Three rectifier modules plug in from the front against this wall, each pushing rearward with about 50 N. Their fans blow 14 l/s in all through it. It also carries the backplane.

Origin: mid-width (x, right from behind) and tray underside (z). The wall's front face is at y 101.5, measured from the tray's rear edge.

- Tray: floor top z 1.5, sides x ±216. Floor holes x −109/22/153, y 92; side holes y 92, z 20/73.
- Cover underside: z 86.5. Its skirts hang just inside the tray's sides, x ±214.3 to ±215.8, down to z 66. From y 83.5 to 102.5 they are notched up to z 79, to make room for this wall's sides.
- Connectors, 48 x 32, pass through at x −109/22/153, z 38.
- Backplane standoffs, M3, on the rear: x −143/−12/119/202 at z 59; x −143/−75/56/202 at z 17.
- Key pins, M3, on the front: x −71/60/191, z 56.
- A ribbon with 25 x 6 plugs passes at x −191, z 38.

Build rate: 1,500 a year, indoors.

The wall has to be stiff and open at once. I fold it from 1.52 mm 5052 aluminium, punched on a turret press, with flanges on all four edges turned rearward.

The top edge has no screws to the cover, so its flange is the deepest at 30 mm and acts as a beam. The bottom and side flanges are 17 mm. The side ones run from z 8 to 78, so that screws low and high carry the push into the tray's sides.

Air passes 105 upright slots, 6 mm wide at 8.5 mm pitch, in three rows. They add up to about 9,600 mm2; 14 l/s crosses them at 1.5 m/s. Slots keep clear of connectors, standoffs and keys, where the load enters.

Connector windows are 50 x 34 mm, 1 mm clear all round. The ribbon's opening is an oblong 14 x 32 mm, which leaves room for a grommet that still passes the 25 mm plug.

CAD program (CadQuery, mm):

```python
"""Cross wall. Slotted all over, but for room round its connectors, standoffs and keys. Its side flanges hold it at top and bottom against the modules' plugs."""

import math

import cadquery as cq

WIDTH = 432
HALF = WIDTH / 2
T = 1.52  # all aluminium sheet; bent at a radius of one thickness
BEND = 2 * T
NOTCH = 4
FIT = 0.2  # a side, between a folded piece and what it lies in
SIDE_SCREW_Z = 73
CLINCH_HOLE = 4.2
BAY_PITCH = 131
BAY_X = [22 + BAY_PITCH * i for i in (-1, 0, 1)]  # middle of each module
KEY_AT = (38, 56)
CROSS_Y, CROSS_TOP, CROSS_LIP, CROSS_TOP_LIP, CROSS_SIDE_Z = 101.5, 86, 17, 30, (8, 78)
CROSS_SCREW_Y = CROSS_Y - 9.5
SLOT_W, SLOT_PITCH = 6, 8.5
SLOT_X = [BAY_X[1] + SLOT_PITCH * i for i in range(-22, 22)]
SLOT_ROWS = ((13.5, 11), (36, 27), (72, 16))  # middle and length
GROMMET_X = -191
GROMMET_D = 14
GROMMET_STRETCH = 18
BACK_Z = 38
BACK_HOLES = [(x + 34 * s, -21 * s) for x in BAY_X for s in (-1, 1)][:-1] + [(BAY_X[0] - 34, -21), (202, -21), (202, 21)]
SOCKET = (48, 32, 14)
X, Y, Z = cq.Vector(1, 0, 0), cq.Vector(0, 1, 0), cq.Vector(0, 0, 1)

BACK_POSTS = [(x, BACK_Z + v) for x, v in BACK_HOLES]
KEY_SEATS = [(x + KEY_AT[0], KEY_AT[1]) for x in BAY_X]


def flange(corner, out, up, width, height, t=T):
    """A square bend and its leg. corner: the middle of the outside corner line."""
    s = math.sqrt(0.5)
    return (
        cq.Workplane(cq.Plane(corner, out, out.cross(up)))
        .moveTo(-2 * t, 0)
        .threePointArc((-2 * t + 2 * t * s, 2 * t - 2 * t * s), (0, 2 * t))
        .lineTo(0, height)
        .lineTo(-t, height)
        .lineTo(-t, 2 * t)
        .threePointArc((-2 * t + t * s, 2 * t - t * s), (-2 * t, t))
        .close()
        .extrude(width / 2, both=True)
    )


web_w, side_h = WIDTH - 2 * NOTCH, CROSS_SIDE_Z[1] - CROSS_SIDE_Z[0]
side_z = sum(CROSS_SIDE_Z) / 2
taken = [(x, BACK_Z, SOCKET[0] + 6, SOCKET[1]) for x in BAY_X] + [(x, z, 9, 9) for x, z in BACK_POSTS + KEY_SEATS]

back = cq.Workplane("XZ", origin=(0, CROSS_Y, 0))
wall = back.center(0, (T + CROSS_TOP) / 2).rect(web_w, CROSS_TOP - T - 2 * BEND).extrude(T)
wall = wall.union(back.center(0, side_z).rect(WIDTH - 2 * (FIT + BEND), side_h).extrude(T))

# openings in the web
wall = wall.cut(back.pushPoints([(x, BACK_Z) for x in BAY_X]).rect(SOCKET[0] + 2, SOCKET[1] + 2).extrude(T))
for z, length in SLOT_ROWS:
    free = [(x, z) for x in SLOT_X if all(2 * abs(x - u) > w + SLOT_W or 2 * abs(z - v) > h + length for u, v, w, h in taken)]
    wall = wall.cut(back.pushPoints(free).slot2D(length, SLOT_W, 90).extrude(T))
wall = wall.cut(back.pushPoints([(GROMMET_X, BACK_Z)]).slot2D(GROMMET_STRETCH + GROMMET_D, GROMMET_D, 90).extrude(T))
wall = wall.cut(back.pushPoints(BACK_POSTS + KEY_SEATS).circle(CLINCH_HOLE / 2).extrude(T))

# flanges
wall = wall.union(flange((0, CROSS_Y, T), -Z, -Y, web_w, CROSS_LIP))
wall = wall.union(flange((0, CROSS_Y, CROSS_TOP), Z, -Y, web_w, CROSS_TOP_LIP))
for side in (-1, 1):
    wall = wall.union(flange((side * (HALF - FIT), CROSS_Y, side_z), X * side, -Y, side_h, CROSS_LIP))

# screw holes in the side flanges and the floor flange
wall = wall.cut(
    cq.Workplane("YZ")
    .pushPoints([(CROSS_SCREW_Y, z) for z in (20, SIDE_SCREW_Z)])
    .circle(CLINCH_HOLE / 2)
    .extrude(HALF, both=True)
)
wall = wall.cut(
    cq.Workplane("XY")
    .pushPoints([(x, CROSS_SCREW_Y) for x in BAY_X])
    .circle(CLINCH_HOLE / 2)
    .extrude(2 * T + FIT)
)

result = wall
```
